- Short post on a robot's arm. On top of it a plastic eye turns freely and guides a welding hose bundle.
- Foot: a flat boss with an M8 stud that stands out by 15 mm. The post is tightened onto it with a spanner.
- The eye's seat must be 32 mm above the boss.
- Eye: a blind bore, 12.15 mm wide and 13.5 mm deep. Two 3 mm pins cross it 7 mm above the seat, each 5.7 mm from the axis. They must keep the eye on and let it swivel.
- Pull: up to 100 N sideways, 38 mm above the seat.
- Dust and spatter, no lubrication. 200 a year.

All the functions lie on one axis, so it is turned from 22.2 mm aluminium bar and tapped M8 to 16 mm deep. The shoulder at 32 mm is the eye's seat.

Above it stands a stub of 12 x 13 mm, with 0.15 mm of play in the eye's bore and 0.5 mm at its end. The eye therefore rests on the shoulder. A groove, 3.4 mm wide with its middle 7 mm up, takes the two pins. Its root is 8 mm across, so the pins pass with 0.2 mm to spare: they hold the eye down but don't brake it.

That root is the weakest section. Taking the whole pull there, 100 N x 33 mm = 3.3 N m over 50 mm³ gives 66 MPa, which the alloy bears.

Two flats, 19 mm across, are milled near the foot for a common spanner and run out in a radius.

The model, in FreeCAD:

```python
"""Upper arm post. It is tightened on its stud by the flats; the eye swivels on its stub, and so finds the bundle's direction."""

import FreeCAD as App
import Part
from FreeCAD import Vector

UPPER_SUPPORT = (362, 14, 32, 110)
POST_D = 22.225
POST_THREAD = 16
POST_FLATS = (19, 13, 4.76)  # across, long, run-out
SWIVEL = (12, 13)  # the post's stub, on which the eye turns
SWIVEL_GROOVE = (4, 3.4, 7)  # root radius, width, height


def spin(profile):
    """Revolves a profile of (radius, z) about the z axis."""
    points = [Vector(r, 0, z) for r, z in profile]
    face = Part.Face(Part.makePolygon(points + points[:1]))
    return face.revolve(Vector(0, 0, 0), Vector(0, 0, 1), 360)


length = UPPER_SUPPORT[2]

(d, long), (root, wide, high), (across, flat, run_out) = SWIVEL, SWIVEL_GROOVE, POST_FLATS
post = spin([(0, 0), (POST_D / 2, 0), (POST_D / 2, length), (d / 2, length), (d / 2, length + long - 0.5), (d / 2 - 0.5, length + long), (0, length + long)])

base = Vector(0, 0, length + high - wide / 2)
groove = Part.makeCylinder(d, wide, base).cut(Part.makeCylinder(root, wide, base))
post = post.cut(groove)
post = post.cut(Part.makeCylinder(8 / 2, POST_THREAD))

# The flat's inner top edge is rounded for the run-out
cutter = Part.makeBox(POST_D - across / 2, 2 * POST_D, 2 * flat, Vector(across / 2, -POST_D, -flat))
corner = Vector(across / 2, 0, flat)
cutter = cutter.makeFillet(run_out, [e for e in cutter.Edges if e.CenterOfMass.distanceToPoint(corner) < 0.001])
for angle in (180, 0):
    post = post.cut(cutter.rotated(Vector(0, 0, 0), Vector(0, 0, 1), angle))

result = post.removeSplitter()
Part.show(result)
```
